This plate carries a robot's aiming gear and turns ±5°. Datum: yaw axis; x forward, y left, mm.

Below:
- ring hub, bore 72 for cables, ten M5 on a 97 circle
- two sliding supports, M8, x −790, y ±135
- drive pin, 16 diameter, moving straight across at x −950

Above:
- column foot: M8 at x −67/79, y −119/29; pins x −73/79, y −45
- two rails, M4 every 60, y ±50, x −935 to −320; three 4 mm pins, y −59.5
- motor mount: M6 at x −300/−255, pins x −277.5, all y ±38
- end block, x −948: M6 y ±58, pins ±47
- M8 × 1 switch, x −361

Side covers screw to its edges at y ±196. Two cables rise at x −120, y 40. The slide brings 350 N down, anywhere along the rails. Keep within x −1,050 to 160. Two a year, outdoors.

Ring, rails and column all take their direction from this plate, so flatness decides the process. The outline and windows are laser-cut in 6061 with stock on both faces. Then both faces are milled to 12 mm; dowel holes and pin slot are cut on the same machine. Seats stay unpainted.

Six outer windows and one between the rails remove about 4.7 kg but leave a 58 mm strip under each rail. With 350 N midway between ring and supports, the remaining 168 × 12 section sees 350 × 395² / 790 / 4,032 = 17 MPa. The bolted rails add stiffness.

At full yaw the pin lies 3.6 mm further back, so it runs in a lengthwise slot. The slot is 16.04 mm wide: 0.04 mm of play at 950 mm is only 0.04 mrad.

The second pin of each pair is a diamond pin on a 4 mm shank, which forgives spacing errors.

The model, in FreeCAD:

```python
"""Table. Milled flat on both faces; the seats of ring, slide and column stay bare.
Drawn in the robot's frame: the yaw axis stands at x = 620, y = 0, and the plate lies from z = 485 to 497 above the floor."""

import math
import FreeCAD as App
import Part
from FreeCAD import Vector

UP = Vector(0, 0, 1)
DOWN = Vector(0, 0, -1)
RIGHT = Vector(0, -1, 0)
CLEARANCE = {3: 3.4, 3.5: 3.9, 4: 4.5, 5: 5.5, 6: 6.6, 8: 9, 10: 11}
DOWEL_FIT = 0.02  # holes for dowels are reamed so much under size where they are pressed in, and over size where they slip
DIAMOND_SHANK = (4, 6)
SKIN = 2  # covers of aluminium sheet


class Fixing:
    """A set of like screws: their kind and size, the way they point, and where their heads bear.
    For dowels: the way they are pressed in, and their middles. Of a "Diamond" pair the first is a round dowel, which locates,
    and the second a diamond pin, which only clocks."""

    def __init__(self, kind, d, length, way, points):
        self.kind = kind
        self.d = d
        self.length = length
        self.way = way
        self.points = points

    def at(self, place):
        """The same screws, seen from the frame in which their own frame stands at place."""
        return Fixing(self.kind, self.d, self.length, self.way, [place + p for p in self.points])


def grid(xs, ys, zs):
    xs, ys, zs = (v if isinstance(v, (list, tuple)) else [v] for v in (xs, ys, zs))
    return [Vector(x, y, z) for x in xs for y in ys for z in zs]


def both(half, middle=0):
    return [middle - half, middle + half]


def circle_of(count, diameter, start=0):
    return [(diameter / 2 * cos(a), diameter / 2 * sin(a)) for a in (start + 360 * k / count for k in range(count))]


def sin(degrees):
    return math.sin(math.radians(degrees))


def cos(degrees):
    return math.cos(math.radians(degrees))


PAD_T = 10
GUIDE_Y = 50
END_T = 16
NUT_HALF = 20
SADDLE_HALF = 70
NUT_FLANGE_T = 10
MOUNT_SCREWS = Fixing("Cap", 6, 18, DOWN, grid([15, 60], both(38), 12))
END_SCREWS = Fixing("Cap", 6, 35, DOWN, grid(-END_T / 2, both(58), 29))
MOUNT_DOWELS = Fixing("Diamond", 6, 14, DOWN, grid(37.5, both(38), 0))
END_DOWELS = Fixing("Diamond", 6, 14, DOWN, grid(-END_T / 2, both(47), 0))
GUIDE_W = 15
LIMIT_D = 8
LIMIT_RUN = 3


class Slide:
    """A screw slide: its free length, its rails' length and screw pitch, the rails' places across it, and half its carriage's length."""

    def __init__(self, span, rail, pitch, rails, half=SADDLE_HALF):
        self.span = span
        self.rail = rail
        self.pitch = pitch
        self.rails = rails
        self.half = half

    def rail_screws(self):
        count = int((self.rail - 30) // self.pitch) + 1
        return Fixing("Cap", 4, 16, DOWN, grid([(k - (count - 1) / 2) * self.pitch for k in range(count)], 0, 9.7))

    def rail_places(self):
        return [Vector(-self.span / 2, y, 0) for y in self.rails]

    def seat_screws(self):
        """All that is screwed to the piece on which the slide stands."""
        return [MOUNT_SCREWS, END_SCREWS.at(Vector(-self.span, 0, 0)), *(self.rail_screws().at(p) for p in self.rail_places())]

    def seat_dowels(self):
        """Those of mount and end block, and three low pins against which the first rail is pushed; the second is lined up from the saddle."""
        datum = Fixing("Dowel", 4, 8, DOWN, grid([-self.span / 2, *both(self.rail / 2 - 20, -self.span / 2)], self.rails[0] - GUIDE_W / 2 - 2, -1))
        return [MOUNT_DOWELS, END_DOWELS.at(Vector(-self.span, 0, 0)), datum]

    def limit_at(self, z=0):
        """A point on the limit switch's axis."""
        return Vector(NUT_HALF + NUT_FLANGE_T - self.half - BUFFER_T - LIMIT_RUN, 0, z)


PITCH_SLIDE = Slide(625, 615, 60, both(GUIDE_Y))
YAW_X = 620
YAW_LEVER = 950
TABLE_Z, TABLE_T, TABLE_X, TABLE_HALF = 485, 12, (-403, 766), 196  # at full yaw it stays 25 clear of nose, post and cabinet
TABLE_TOP = TABLE_Z + TABLE_T
YAW = Vector(YAW_X, 0, 0)
PITCH_AXIS = Vector(305, 0, TABLE_TOP)
RING_INNER_SCREWS = Fixing("Flat", 5, 25, DOWN, [Vector(x, y, TABLE_TOP) for x, y in circle_of(10, 97, 18)])
SLIDE_PAD_SCREWS = Fixing("Cap", 8, 30, DOWN, grid(-170, both(135), TABLE_TOP))
YAW_PIN_D = 16
COVER_SCREWS = Fixing("Button", 4, 10, RIGHT, grid([-383, 249, 500], TABLE_HALF + SKIN, TABLE_Z + TABLE_T / 2))
FRONT_COVER_SCREWS = Fixing("Button", 4, 10, RIGHT, grid([580, 740], TABLE_HALF + SKIN, TABLE_Z + TABLE_T / 2))
PITCH_CABLE_AT = (500, 40)
TABLE_WAY_D = 36
COLUMN_Y = -45
COLUMN_SCREWS = Fixing("Cap", 8, 20, DOWN, grid([553, 699], both(74, COLUMN_Y), TABLE_TOP + PAD_T))
COLUMN_DOWELS = Fixing("Diamond", 6, 14, DOWN, grid([547, 699], COLUMN_Y, TABLE_TOP))
BUFFER_T = 3


def rectangle(x0, x1, y0, y1, radius):
    """A piece of the table's thickness with rounded upright edges."""
    box = Part.makeBox(x1 - x0, y1 - y0, TABLE_T, Vector(x0, y0, TABLE_Z))
    return box.makeFillet(radius, [e for e in box.Edges if e.BoundBox.ZLength > TABLE_T / 2])


def slot(a, b, width):
    way = (b - a).normalize() * (width / 2)
    side = Vector(-way.y, way.x, 0)
    curves = [
        Part.LineSegment(a - side, b - side),
        Part.Arc(b - side, b + way, b + side),
        Part.LineSegment(b + side, a + side),
        Part.Arc(a + side, a - way, a - side),
    ]
    return Part.Face(Part.Wire([c.toShape() for c in curves])).extrude(UP * TABLE_T)


def holes(points, way, d, depth):
    return [Part.makeCylinder(d / 2, depth, p, way) for p in points]


def countersink(points, way, d, depth):
    return [Part.makeCone(d / 2, d / 2 - depth, depth, p, way) for p in points]


def passing(*fixings):
    """Clearance holes, countersunk for flat heads."""
    cutters = []
    for f in fixings:
        cutters += holes([p - f.way for p in f.points], f.way, CLEARANCE[f.d], f.length + 1)
        if f.kind == "Flat":
            cutters += countersink(f.points, f.way, 2.24 * f.d + 0.2, 0.62 * f.d + 0.2)
    return cutters


def tapped(*fixings, beyond=None):
    """Threads, drilled on past the screws' tips."""
    cutters = []
    for f in fixings:
        cutters += holes(f.points, f.way, f.d, f.length + (f.d + 1 if beyond is None else beyond))
    return cutters


def pressed(*dowels, beyond=8):
    """Tight holes, reamed on past the dowels' ends."""
    cutters = []
    for f in dowels:
        round_dowels = f.points[:1] if f.kind == "Diamond" else f.points
        cutters += holes([p - f.way * (f.length / 2) for p in round_dowels], f.way, f.d - DOWEL_FIT, f.length + beyond)
        if f.kind == "Diamond":
            cutters += holes(f.points[1:], f.way, DIAMOND_SHANK[0] - DOWEL_FIT, f.length / 2 + beyond)
    return cutters


def limit_hole(slide, frame, wall):
    return holes([frame + slide.limit_at()], DOWN, LIMIT_D, wall)


def opposite(fixing):
    """The same screws on the other side of the plane y = 0."""
    way = fixing.way
    return Fixing(fixing.kind, fixing.d, fixing.length, Vector(way.x, -way.y, way.z), [Vector(p.x, -p.y, p.z) for p in fixing.points])


def pair(fixing):
    return fixing, opposite(fixing)


YAW_SLOT = slot(Vector(YAW_X - YAW_LEVER - 6, 0, TABLE_Z), Vector(YAW_X - YAW_LEVER + 2, 0, TABLE_Z), YAW_PIN_D + 0.04)


def table_blank():
    """As the laser cuts it."""
    plate = rectangle(*TABLE_X, *both(TABLE_HALF), 8)
    cutters = [rectangle(*x, *both(42, y), 20) for x in ((-370, -215), (-125, 160), (190, 450)) for y in both(128)]
    cutters.append(rectangle(-285, 245, -28, 28, 20))
    cutters += holes([Vector(YAW_X, 0, TABLE_Z)], UP, 68, TABLE_T)
    cutters += holes([Vector(*PITCH_CABLE_AT, TABLE_Z)], UP, TABLE_WAY_D, TABLE_T)
    return plate.cut(cutters)


blank = table_blank()
cutters = [YAW_SLOT]
cutters += passing(RING_INNER_SCREWS.at(YAW), SLIDE_PAD_SCREWS)
cutters += tapped(COLUMN_SCREWS, *pair(COVER_SCREWS), *pair(FRONT_COVER_SCREWS))
cutters += tapped(*(f.at(PITCH_AXIS) for f in PITCH_SLIDE.seat_screws()), beyond=TABLE_T)
cutters += pressed(COLUMN_DOWELS, *(f.at(PITCH_AXIS) for f in PITCH_SLIDE.seat_dowels()), beyond=2)
cutters += limit_hole(PITCH_SLIDE, PITCH_AXIS, TABLE_T)

result = blank.cut(cutters).removeSplitter()
Part.show(result)
```
